Between a gantry beam and the robot arm hanging below it sits a welded spacer, and this is its upper end. It bolts up against a pad of 696 × 616 mm with eight through M16 threads, at x = 0 and ±318 and y = 0 and ±282 mm from the centre, the centre itself left free. A hollow section of 600 × 400 mm, closed at its lower end, is welded centrally under it. The joint carries 4 kN of weight and a tilting moment of 3,000 N m, and a hundred are made each year.

The pad sets the outline, 696 × 616 mm, and the screw pattern. The piece is laser-cut from 25 mm S235 plate, which welds readily to the hollow section.

If one row of three screws takes the tilt, each sees 3,000 / 0.564 / 3 + 4,000 / 8 = 2.3 kN, which is little for an M16.

The screws go in from below. Their seats are 26 mm wide and 17 deep, so the 16 mm heads lie inside the plate with 8 mm of steel under them. The two seats at x = ±318, y = 0 clear the hollow section's wall by 5 mm, which limits the weld there.

A 40 mm hole in the middle lets the closed box breathe during welding.

The model, in CadQuery:

```python
"""Spacer flange."""

import cadquery as cq

CLEARANCE = {3: 3.4, 4: 4.5, 5: 5.5, 6: 6.6, 8: 9, 10: 11, 12: 13.5, 16: 17.5, 20: 22}


def grid(us, vs):
    return [(u, v) for u in us for v in vs]


AXIS = (0, 0)
PLATE_T = 25
SPACER_BOLT_PLACES = [p for p in grid((-318, 0, 318), (-282, 0, 282)) if p != (0, 0)]
VENT_D = 40

part = (
    cq.Workplane("XY")
    .rect(2 * 348, 2 * 308)
    .extrude(PLATE_T)
    .edges("|Z")
    .fillet(20)
    .faces(">Z")
    .workplane(origin=(*AXIS, 0))
    .hole(VENT_D)
)

# Clearance holes; the screws' heads bear at the mouths.
part = (
    part.faces("<Z")
    .workplane(origin=(0, 0, 0))
    .pushPoints(SPACER_BOLT_PLACES)
    .cboreHole(CLEARANCE[16], 26, 17)
)

result = part
```
